After a fan wheel has been assembled, about 920 g·mm of imbalance is to be corrected by a weight on the flat front rim of the wheel, 176.5 mm from the axis. The rim is steel sheet 1.52 mm thick and flat from 155 to 202.5 mm radius; a 4 mm blind rivet, which clamps 2.5 to 4.5 mm in all, passes through the rim, the weight and a washer 1 mm thick. The weight has to hold at 3,560 rpm in clean-room air and under wiping with dilute alcohol, and 3,000 are used a year.

The correction needs 920 / 176.5 = 5.2 g at the rivet. Of the rivet's 4.5 mm grip, rim and washer take 2.52 mm, which leaves under 2 mm for the weight, so the mass has to come from its diameter. A disc 19 mm across and 1.52 mm thick with a 4.1 mm hole weighs 3.2 g in steel and lies wholly on the flat part of the rim.

The rest comes from the set rivet, 1.3 g, and the washer, 12 mm across and 0.8 g, which pull at the same radius; the rivet's hole takes only 0.16 g from the rim. The whole comes to 5.2 g. A disc 24 mm across would weigh 5.2 g by itself, and with its fastening would correct about 7.2 × 176.5 = 1,270 g·mm, 350 too much.

It is round about its hole, so its centre of mass stays put even if it turns on the rivet, and the fitter needn't align it.

At 3,560 rpm the disc pulls with 0.0032 × 0.1765 × 373² = 79 N. On the edge of the hole that is 79 / (4.1 × 1.52) = 13 MPa, which is little for steel.

It is laser cut from galvanised DX51D, whose faces need no paint, and tumbled to remove burrs.

The part in CadQuery (millimetres):

```python
"""Balance weight."""

import cadquery as cq

SHEET = 1.52
WEIGHT_D = 19  # the set rivet and its washer make up the rest of the correction
WEIGHT_HOLE = 4.1

result = (
    cq.Workplane("XY")
    .circle(WEIGHT_D / 2)
    .circle(WEIGHT_HOLE / 2)
    .extrude(SHEET)
)
```
